This is the rear shell of a humanoid robot's head, 100 a year, light and smooth enough to paint. Datum: the nod axis at mid-width, x forward, z up.

- Inside, a metal carrier has its rear face at x −32, with 3.4 mm holes at y −12 and 16, z 48.
- In front, a band continues the surface. Its rear edge runs, in side view (x, z), by (91, −84), (40, −4), (12, 66), (−22, 118) and (−62, 160), with the corners rounded 80, 120 and 80 mm. The band is 2.5 mm thick, and its screws come in from each side at x 14, z 84.
- Below, a fixed collar ends on a sphere of 69.5 mm radius about the datum. The head turns ±70° (36 N m peak) and nods ±30° in it.
- Inside the neck, a round post 15 mm across stands centred under the datum, with a 32 mm flange from z −48 to −44. On it sits the nod servo (10 N m peak), 34 mm long and 40 mm wide, up to z 14. Both turn with the head but don't nod.

The head may be up to 170 mm wide and 180 mm high above the datum.

A closed, double-curved shell with bosses inside would need a complex mould. At 100 a year I print it in PA12 powder and paint it.

The wall is 2.5 mm. The head is an oval 146 mm wide, tilted back 25°. A nape runs down from it to the collar. Its lower edge is trimmed to a sphere of 68 mm radius about the datum, so it clears the collar by at least 1.5 mm however the head turns or nods. The two rims don't stay together, though: with the chin down 30° they stand 36 mm apart at the nape, and a finger there is caught as the head comes back, with up to 147 N at the servo's 10 N m. The servo's torque must be limited to 2 N m before the head is used, which leaves 29 N; even a 1 kg head centred 100 mm from the axis needs only 1 N m. With the chin down, a turn of about 60° closes the same gap, and the turning drive's 36 N m is about 840 N at the rim, 43 mm from its axis. So the head must turn only with the chin level, where the rims are shut; it can still nod wherever it has turned to. The throat is open in front.

With the chin up 30°, a full 2.5 mm wall would bring the nape's inner edge within 0.3 mm of the neck post. That is no more than the printing error, so it might rub. The inside of that edge therefore has a relief at mid-width, 1 mm deep, 12 mm wide and 5 mm high, which leaves 1.5 mm of wall and 1.5 mm of room.

Two 9 mm posts grow from the rear wall to the carrier at x −32, with 2.2 mm pilot holes for thread-forming screws.

The front edge stops 0.3 mm short of the band. On each side a tab 10 mm high reaches forward under the band to x 18, 0.1 mm inside its inner face, and takes the band's screw. A gap of 0.9 mm would let the band slide on freely, but the screw would then pull the band in by up to 0.9 mm and leave a step at the seam. With 0.1 mm, the band's sides spring out by less than 1 mm to pass the tab. Behind the shell's front edge so thin a slit fuses in the print, which only stiffens the tab.

CAD program (build123d, mm):

```python
"""Skull."""

import functools
import math
from bisect import bisect
from itertools import accumulate
from build123d import *

X, Y, Z = Vector(1, 0, 0), Vector(0, 1, 0), Vector(0, 0, 1)
CUT, KEEP = Mode.SUBTRACT, Mode.INTERSECT
BOTH = (1, -1)
FAR = 500
SKIN = 2.5
NECK_SEAM = 68
NAPE_ROWS = [(-70, -43, 36, 39, 2), (-52, -43, 37, 39, 2), (-32, -46, 38, 41, 2), (-10, -50, 34, 45, 2), (18, -53, 24, 48, 2), (46, -53, 16, 46, 2)]
HEAD_AT, HEAD_TILT = (30, 0, 60), -25
HEAD_ROWS = [(-120, 0, 18, 8, 2), (-115, -12, 29, 20, 2), (-104, -26, 41, 33, 2.1), (-85, -44, 54, 46, 2.2), (-50, -70, 70, 62, 2.3), (0, -86, 80, 73, 2.3), (40, -85, 74, 72, 2.3),
             (70, -73, 56, 60, 2.2), (90, -54, 33, 42, 2.1), (101, -34, 12, 23, 2), (105, -19, -3, 8, 2)]
BAND_EDGE = [(91, -84), (40, -4, 80), (12, 66, 120), (-22, 118, 80), (-62, 160)]
BAND_SCREW = (14, 84)
CARRIER_X = (-32, 52)
CARRIER_SCREWS = [(-12, 48), (16, 48)]


def on(axis, level, places):
    """Places of a view along an axis, as points at that level: (y, z) along X, (x, z) along Y, (x, y) along Z."""
    return [Vector(level, u, v) if axis == X else Vector(u, level, v) if axis == Y else Vector(u, v, level) for u, v in places]


def outline(*corners):
    """A face through corners (u, v) or (u, v, radius)."""
    points, runs = [Vector(c[0], c[1]) for c in corners], []
    for k, (c, p) in enumerate(zip(corners, points)):
        a, b = (points[k - 1] - p).normalized(), (points[(k + 1) % len(points)] - p).normalized()
        r, half = c[2] if len(c) > 2 else 0, math.radians(a.get_angle(b)) / 2
        runs.append([p + a * (r / math.tan(half)), p + (a + b).normalized() * (r / math.sin(half) - r), p + b * (r / math.tan(half))] if r else [p])
    return joined(runs)


def joined(runs):
    edges = []
    for run, following in zip(runs, runs[1:] + runs[:1]):
        if len(run) == 3:
            edges.append(Edge.make_three_point_arc(*run))
        if (following[0] - run[-1]).length > 1e-6:
            edges.append(Edge.make_line(run[-1], following[0]))
    return Face(Wire(edges))


def oblong(u0, u1, v0, v1, r=0):
    return outline((u0, v0, r), (u1, v0, r), (u1, v1, r), (u0, v1, r))


def disc(d, at=(0, 0)):
    return Face(Wire.make_circle(d / 2, Plane(Vector(at))))


def pad(faces, axis, a, b, mode=Mode.ADD):
    """Extrudes faces of the view along an axis, from level a to level b."""
    plane = Plane.YZ.offset(a) if axis == X else Plane.XZ.offset(-a) if axis == Y else Plane.XY.offset(a)
    return extrude([plane * f for f in (faces if isinstance(faces, list) else [faces])], amount=abs(b - a), dir=axis * (b - a), mode=mode)


def pads(faces, axis, a, b, mode=Mode.ADD):
    """The same on both sides of the middle."""
    for side in BOTH:
        pad(faces, axis, side * a, side * b, mode)


def half_section(corners):
    """A face from corners (diameter, z) or (diameter, z, chamfer)."""
    points, broken = [Vector(c[0] / 2, 0, c[1]) for c in corners], []
    for k, (c, p) in enumerate(zip(corners, points)):
        broken += [p + (q - p).normalized() * c[2] for q in (points[k - 1], points[(k + 1) % len(points)])] if len(c) > 2 else [p]
    return Face(Wire.make_polygon(broken))


def sink(points, way, *corners):
    """Cuts a round hollow of that half section at each point."""
    tool = Solid.revolve(half_section(corners), 360, Axis.Z)
    add([Plane(p, z_dir=way).location * tool for p in points], mode=CUT)


def drill(points, way, d, depth):
    sink(points, way, (0, 0), (d, 0), (d, depth), (0, depth))


def section(z, x0, x1, half, n):
    """A full oval across z; n = 2 is an ellipse, 4 nearly square."""
    power = lambda v: math.copysign(abs(v) ** (2 / n), v)
    fine = [Vector((x0 + x1) / 2 - (x1 - x0) / 2 * power(math.cos(t)), half * power(round(math.sin(t), 12)), z) for t in (k * math.pi / 200 for k in range(401))]
    run = [0, *accumulate((b - a).length for a, b in zip(fine, fine[1:]))]
    spots = [(bisect(run, s := run[-1] * k / 24) - 1, s) for k in range(24)]
    points = [fine[i] + (fine[i + 1] - fine[i]) * ((s - run[i]) / (run[i + 1] - run[i])) for i, s in spots]
    return Wire([Edge.make_spline(points, periodic=True, parameters=list(range(25)))])


def even(rows, count=20):
    """Rows at even steps, on curves that pass through the given ones and never overshoot them."""
    steps = [math.hypot(b[0] - a[0], max(abs(v - u) for u, v in zip(a[1:4], b[1:4]))) for a, b in zip(rows, rows[1:])]
    rates = [[(v - u) / h for u, v in zip(a, b)] for a, b, h in zip(rows, rows[1:], steps)]
    slopes = [rates[0], *([2 * p * q / (p + q) if p * q > 0 else 0 for p, q in zip(a, b)] for a, b in zip(rates, rates[1:])), rates[-1]]
    out = []
    for i in range(count):
        s, k = i * sum(steps) / (count - 1), 0
        while k < len(steps) - 1 and s > steps[k]:
            s, k = s - steps[k], k + 1
        t, h = s / steps[k], steps[k]
        out.append([(1 + 2 * t) * (1 - t) ** 2 * a + t * (1 - t) ** 2 * h * p + t * t * (3 - 2 * t) * b + t * t * (t - 1) * h * q for a, b, p, q in zip(rows[k], rows[k + 1], slopes[k], slopes[k + 1])])
    return out


def skin(rows, wall=0, shut=(False, False)):
    """A smooth solid through the rows. With a wall it is the room inside, which runs past each end that isn't shut."""
    rows, moved = even(rows), []
    for k, row in enumerate(rows):
        a, b = rows[max(k - 1, 0)], rows[min(k + 1, len(rows) - 1)]
        slopes = [way * (b[i] - a[i]) / (b[0] - a[0]) for i, way in ((1, -1), (2, 1), (3, 1))]
        rise = wall * math.sin(math.atan(sum(slopes) / 3))
        if wall and k in (0, len(rows) - 1) and not shut[k > 0]:
            rise = 1 if k else -1
        back, front, side = (wall * math.hypot(1, s) - rise * s for s in slopes)
        moved.append((row[0] + rise, row[1] + back, row[2] - front, row[3] - side, row[4]))
    return Solid.make_loft([section(*row) for row in moved])


@functools.cache
def head_body(wall):
    return Pos(HEAD_AT) * Rot(0, HEAD_TILT, 0) * skin(HEAD_ROWS, wall, (True, True))


def behind(edge, gap):
    return outline(*[(x - gap, *rest) for x, *rest in edge], (-FAR, edge[-1][1]), (-FAR, edge[0][1]))


with BuildPart() as fittings:
    pad([disc(9, p) for p in CARRIER_SCREWS], X, -FAR, CARRIER_X[0])
    pads(oblong(BAND_SCREW[0] - 36, BAND_SCREW[0] - 24, BAND_SCREW[1] - 6, BAND_SCREW[1] + 6), Y, 58, FAR)
    add(head_body(SKIN / 2), mode=KEEP)
with BuildPart() as tabs:
    pads(oblong(BAND_SCREW[0] - 32, BAND_SCREW[0] + 4, BAND_SCREW[1] - 5, BAND_SCREW[1] + 5), Y, 60, FAR)
    add(head_body(SKIN + 0.1), mode=KEEP)
with BuildPart() as relief:  # room for the neck post with the chin up
    pad(oblong(-60, 0, -6, 6), Z, -60, -49)
    add(skin(NAPE_ROWS, SKIN - 1), mode=KEEP)
with BuildPart() as below:
    pad(disc(140), Z, -90, -40)
    Sphere(NECK_SEAM, mode=CUT)
with BuildPart() as skull:
    add(head_body(0))
    add(skin(NAPE_ROWS))
    add(head_body(SKIN), mode=CUT)
    add(skin(NAPE_ROWS, SKIN), mode=CUT)
    add(relief.part, mode=CUT)
    pad(behind(BAND_EDGE, 0.3), Y, -FAR, FAR, KEEP)
    add(below.part, mode=CUT)
    pad(oblong(15, FAR, -FAR, -12), Y, -FAR, FAR, CUT)  # throat
    add(fittings.part)
    add(tabs.part)
    drill(on(X, CARRIER_X[0], CARRIER_SCREWS), -X, 2.2, 10)
    drill(on(Y, -100, [BAND_SCREW]), Y, 2.2, FAR)

result = skull.part
```
